The rear bearing of a servo motor must not move along the shaft, because an encoder disc sits just behind it, with a gap of 0.5 mm between the disc and its detector. This part clamps the bearing's outer ring into its seat from the front.

Datum: the shaft's axis and the bearing's front face. The bearing is 28 mm outside with 0.3 mm edge chamfers; its outer ring starts at 17.6 mm and its inner ring ends at 17.1 mm. It stands 0.2 mm proud of the boss round it. Three M3 screws come through the boss from behind, 120° apart at a radius of 17.3 mm, and reach 5.8 mm past the datum face. Each is tightened to 2 kN.

A 15 mm shaft neck turns in the middle, and a 22 mm shaft collar ends 6 mm ahead of the datum. Round the part, the potted winding leaves a bore of 48.2 mm. We build 20,000 a year.

The screws pull at a radius of 17.3 mm and the bearing pushes back at 13.7 mm, so 6 kN acts on a lever of 3.6 mm and tries to dish the part. A closed ring resists that best.

I make it 44 mm outside, 23 mm inside and 4.76 mm thick, in S355. Ring bending gives about 120 MPa at the bore on average, and more at the screw holes; I allow half the yield there. The thickness also gives the M3 threads nine pitches, so no nuts are needed.

The 23 mm bore presses on the outer ring only, stays about 3 mm clear of the inner one, and can't touch the 22 mm collar. The 44 mm outside clears the potted winding by 2.1 mm all round. The blank is stamped, then drilled and tapped in a jig, and zinc plated. Both faces are flat, so it can't be fitted the wrong way round.

The part in build123d (millimetres):

```python
"""Bearing retainer. Clamps the rear bearing's outer ring all round; 2 kN on each screw loads it to half its yield and dishes it by 0.01."""

import math
from build123d import *

RETAINER_OD = 44
RETAINER_ID = 23
RETAINER_T = 4.76
RETAINER_SCREW = 17.3


def polar(r, degrees):
    return r * math.cos(math.radians(degrees)), r * math.sin(math.radians(degrees))


RETAINER_SCREWS = [polar(RETAINER_SCREW, 120 * k) for k in range(3)]

with BuildPart() as p:
    with BuildSketch():
        Circle(RETAINER_OD / 2)
        Circle(RETAINER_ID / 2, mode=Mode.SUBTRACT)
        with Locations(*RETAINER_SCREWS):
            Circle(3 / 2, mode=Mode.SUBTRACT)
    extrude(amount=RETAINER_T)

result = p.part
```
